Coolant leaves a chiller's tank through a hose fitting in its floor, on the way to the pump below.
- The tank is a narrow-necked HDPE moulding with a 3 mm wall and a drilled hole of 16 mm. The fitting can only be put in from outside.
- The tank rests on 6 mm of foam on a deck. The deck has a 36 mm opening round this hole; the foam can be cut to suit.
- A rubber hose of 16 mm bore comes up from below, held by a 7 mm wide ear clip.
- 10 L/min of water or glycol, from -20 to +40 °C.
- It must stay tight for the unit's life, without a seal that ages, and let the tank drain.
- Quantity: 1,500 a year.

With no way in for a hand, a nut and gasket are out, and a gasket would age. I weld the fitting on from outside. HDPE welds reliably only to itself, so it is HDPE too. It is round all over, which suits both turning from rod and spin welding.

A 15.8 mm pilot centres it in the hole. The spin weld melts away some 0.5 mm, so a pilot as long as the wall is thick, 3 mm, would end that much proud of the tank's floor and hold a little coolant back. This one is 2 mm long and ends about 0.5 mm below the floor. The 28 mm flange gives a weld land 6 mm wide round the hole. It is 6 mm thick, which brings the hose tail to the level of the deck's opening.

The tail is 25 mm long and 16 mm in diameter, with a 16.8 mm bead that the clip sits behind. An 11 mm bore leaves 2.5 mm of wall under the clip, and 10 L/min passes at 1.8 m/s.

CAD program (build123d, mm):

```python
"""Tank barb."""

from build123d import *

FOAM = 6
TANK_WALL = 3
PILOT = TANK_WALL - 1  # the spin weld sinks it some 0.5 deeper, and it must stay below the tank's floor
HOSE = 16
BORE = 12
BARB_L = 25
WELD_LAND = 6


def outline(points, plane):
    with BuildSketch(plane) as sketch:
        Polygon(*points, align=None)
    return sketch.sketch


def turned(points, place=Location(), mode=Mode.ADD):
    """A half section of (radius, height) points, revolved."""
    revolve(place * outline(points, Plane.XZ), Axis(place), mode=mode)


def barb(z, way, d=HOSE, length=BARB_L):
    """The outline of a beaded hose tail, from its root to its tip."""
    return [(d / 2 + dr, z + way * s) for dr, s in ((0, 0), (0, length - 6), (0.4, length - 5), (0.4, length - 4), (-0.4, length))]


def spigot(points, place=Location(), mode=Mode.ADD):
    turned([(0, points[0][1]), *points, (0, points[-1][1])], place, mode)


def weld_flange(d):
    """The outline of a pilot and a flange that are spin welded to the reservoir from outside."""
    return [(d / 2 - 0.1, PILOT), (d / 2 - 0.1, 0), (d / 2 + WELD_LAND, 0), (d / 2 + WELD_LAND, -FOAM)]


d = HOSE
bore = BORE - 1
length = BARB_L

with BuildPart() as fitting:
    spigot(weld_flange(d) + barb(-FOAM, -1, d, length))
    Hole(bore / 2)

result = fitting.part
```
